- Centres a small sensor magnet inside a steel shielding cup, on the axis of a turning wheel.
- Magnet: 6 mm across, 2.5 mm thick, glued in. Its face should lie level with the cup's rim.
- Cup: 12.4 mm inside, 4 mm deep, with a 1.6 mm radius round its floor.
- The steel must not draw the magnet's field away from a chip 1.8 mm in front of it.
- The magnet must run true to the cup, because offset becomes angle error.
- 350 rpm, up to 85 °C; no load but its own weight.
- 20,000 a year.

Aluminium is non-magnetic, so the bush keeps 3.2 mm between the magnet and the steel wall without leading any field across. It is turned from 6061 bar in one set-up, which makes pocket and outside concentric. A moulded bush would need its own tool for so small a piece.

The outside is 12.34 mm, leaving 0.03 mm all round for glue. The pocket is 6.1 mm across and 2.5 mm deep, over a floor of 1.5 mm, so magnet, bush and cup should end level.

A 1.2 mm chamfer enters the cup's rounded corner. It is slightly short for a 1.6 mm radius: the bush rests about 0.1 mm off the floor, on glue, and brings the magnet that much nearer the chip. I accept that, since the sensing gap is 1.8 mm.

The part in build123d (millimetres):

```python
"""Magnet bush."""

import functools
from build123d import *

GLUE = 0.03
ENCODER_MAGNET = (6, 2.5)
CUP_D = 14
CUP_H = 4.8
CUP_T = 0.8


def outline(corners, plane=Plane.XZ):
    """A closed sketch through (r, z) corners; a third figure rounds that corner."""
    with BuildSketch(plane) as sketch:
        with BuildLine():
            Polyline([c[:2] for c in corners], close=True)
        make_face()
        for c in corners:
            if len(c) > 2:
                fillet(sketch.vertices().sort_by_distance((c[0], c[1], 0))[0], c[2])
    return sketch.sketch


BUSH_D = CUP_D - 2 * CUP_T - 2 * GLUE
BUSH_H = CUP_H - CUP_T
BUSH_BORE = ENCODER_MAGNET[0] + 0.1
BUSH_CHAMFER = 1.2


@functools.cache
def make_magnet_bush():
    r, seat = BUSH_D / 2, BUSH_H - ENCODER_MAGNET[1]
    with BuildPart() as part:
        revolve(outline([(0, 0), (r - BUSH_CHAMFER, 0), (r, BUSH_CHAMFER), (r, BUSH_H), (BUSH_BORE / 2, BUSH_H), (BUSH_BORE / 2, seat), (0, seat)]), Axis.Z)
    return part.part


result = make_magnet_bush()
```
